Two sealed ball bearings, 15 x 24 x 5 mm, carry a rover's wheel axle. We need the piece that keeps their inner rings apart. Take the inboard bearing's outboard face as datum; the other bearing begins 16 mm from it. The inner rings are 17.9 mm across and the seals start there. The axle is 14.99 mm. A fixed ring with a 20.5 mm bore surrounds the space.

An M5 screw in the axle's end clamps the inner rings through this piece with about 4.5 kN. The outboard bearing's outer ring must stay at least 0.05 mm clear of a retainer. The nominal gap is 0.15 mm, and the housing's own tolerance uses up 0.05 of it. The space is closed against dust. Eight pieces a year.

This is a plain sleeve, and its length is what matters. Of the 0.15 mm nominal gap, 0.05 must remain and the housing takes 0.05, so I have 0.05 left. The sleeve is 16 mm long, held to ±0.05 mm. Turning from bar and facing to length gives that easily.

The outside is 17.4 mm, which keeps it 0.25 mm inside the edge of the inner ring and off the seal. The 15.1 mm bore slides over the axle without locating on it, because the bearings do that.

Clamping sets the material. After the 0.1 mm chamfers the narrower end has about 48 mm² of contact, so 4.5 kN gives 93 MPa. In 7075 aluminium that is around a fifth of yield, so the clamped length stays put.

The model, in CadQuery:

```python
"""Axle spacer."""

import cadquery as cq

WHEEL_BEARING = (15, 17.9, 24, 5)  # 6802-2RS, sealed: bore, inner ring, outside, width
BEARING_SPAN = 21
BEARING_GAP = BEARING_SPAN - WHEEL_BEARING[3]
SPACER_D = 17.4  # the spacer bears on the inner rings only

result = (
    cq.Workplane("XY")
    .circle(SPACER_D / 2)
    .circle((WHEEL_BEARING[0] + 0.1) / 2)
    .extrude(BEARING_GAP)
    .faces(">Z")
    .edges()
    .chamfer(0.1)
)
```
